Design the blade for the two anticlockwise rotors of a 200 g quadcopter: two blades per rotor, four per craft, 400,000 a year. Each blade swings freely on a post 2.8 mm across and 3.6 mm high, which stands on the motor's top face 5.2 mm from the rotor's axis; an M2 screw with a 4 mm head is tightened onto the post's end. The motor's top face is 18 mm across, and under the blades the arm's top lies at least 3.2 mm lower. The opposite blade's post is 10.4 mm away, and the nearest other rotor's axis is 174 mm away. At 8,500 rpm a blade must lift about 0.45 N, and in hover about 0.25 N on little power. It will hit grass and branches.

Strikes decide the material: nylon 6 bends where a stiffer plastic would snap, and it moulds well in thin sections.

The blade reaches 62 mm from its post, which makes a 134 mm rotor and leaves a wide gap to the next one. Its chord is widest, about 19 mm, a third of the way out. The pitch falls from about 17° there to 7° at the tip, because the tip moves faster. Thickness runs from 1.5 mm at the root to 0.8 mm.

At full speed a blade of about 1 g, centred 30 mm out, pulls with 0.001 kg x 0.030 m x (890 rad/s)² = 24 N. On the post that is under 3 MPa. The hub is 6.4 mm across, so two fit side by side at 10.4 mm. Its bore is 3.05 mm wide and 0.15 mm shorter than the post, so the tightened screw leaves the blade free to line itself up. A 4.6 mm well clears the head.

The part in CadQuery (millimetres):

```python
"""Propeller blade A. Turns anticlockwise, seen from above. x runs from the post's axis to the tip, z up from the motor's top face."""

import math
import cadquery as cq

DRAFT = 1
BLADE_POST_D = 2.8
BLADE_POST_H = 3.6
HUB_D, HUB_H = 6.4, 5
HUB_BORE, HUB_WELL, HUB_PLAY = BLADE_POST_D + 0.25, 4.6, 0.15  # the bore bears on the post, and the well stays clear of the M2 screw's head
BLADE_ROWS = [  # x, leading edge y and z, trailing edge y and z, thickness
    (1.5, 2.4, 4.0, -2.4, 2.9, 1.5), (6, 5.2, 4.5, -4.9, 1.7, 1.4), (12, 7.6, 4.8, -8.7, 0.6, 1.2), (20, 8.2, 4.4, -10.2, -1.1, 1.1), (29, 7.2, 3.7, -10.5, -1.4, 1),
    (39, 5.3, 2.9, -10, -1.1, 0.9), (48, 3.5, 2.1, -8.7, -0.6, 0.8), (56, 1.8, 1.6, -6.5, 0.1, 0.8), (62, 0.4, 1.3, -4.2, 0.7, 0.8)]
BLADE_EDGE, BLADE_CAMBER, TIP_RAKE = 0.6, 0.05, 4  # blunt edges


def lean(height, draft=DRAFT):
    return abs(height) * math.tan(math.radians(draft))


def camber_point(row, share, lift=0):
    """A point (y, z) of a blade's section: share 0 is the leading edge, 1 the trailing edge; lift 1 the upper face, -1 the lower."""
    x, y0, z0, y1, z1, thick = row
    swell = 4 * share * (1 - share)
    z = z0 + (z1 - z0) * share + BLADE_CAMBER * (y0 - y1) * swell * min(x / 12, 1)
    return y0 + (y1 - y0) * share, z + lift * (BLADE_EDGE + (thick - BLADE_EDGE) * swell) / 2


def aerofoil(row):
    upper, lower = ([camber_point(row, k / 4, lift) for k in range(5)] for lift in (1, -1))
    return (
        cq.Workplane("YZ", origin=(row[0], 0, 0))
        .spline(upper, parameters=range(5))
        .lineTo(*lower[-1])
        .spline(lower[::-1], parameters=range(5))
        .close()
        .val()
    )


tip, lead, _, trail, *_ = BLADE_ROWS[-1]
blade = cq.Workplane(obj=cq.Solid.makeLoft([aerofoil(row) for row in BLADE_ROWS]))
rake = (
    cq.Workplane("XY", origin=(0, 0, -4))
    .polyline([(tip + 1, lead - 0.5), (tip - TIP_RAKE, trail - 2.5), (tip + 1, trail - 2.5)])
    .close()
    .extrude(10)
)

# the hub narrows both ways from its widest height
hub_z0, hub_mid = 0.05, BLADE_POST_H - 0.1
hub = (
    cq.Workplane("XZ")
    .polyline([
        (0, hub_z0),
        (HUB_D / 2 - lean(hub_mid - hub_z0), hub_z0),
        (HUB_D / 2, hub_mid),
        (HUB_D / 2 - lean(HUB_H - hub_mid), HUB_H),
        (0, HUB_H),
    ])
    .close()
    .revolve(360, (0, 0, 0), (0, 1, 0))
    .faces(">Z")
    .edges()
    .chamfer(0.25)
)

bore = cq.Workplane("XY").circle(HUB_BORE / 2).extrude(HUB_H)
well_z = BLADE_POST_H - HUB_PLAY + 0.05
well = cq.Workplane("XY", origin=(0, 0, well_z)).circle(HUB_WELL / 2).extrude(HUB_H + 1 - well_z)

result = blade.cut(rake).union(hub).cut(bore).cut(well)
```
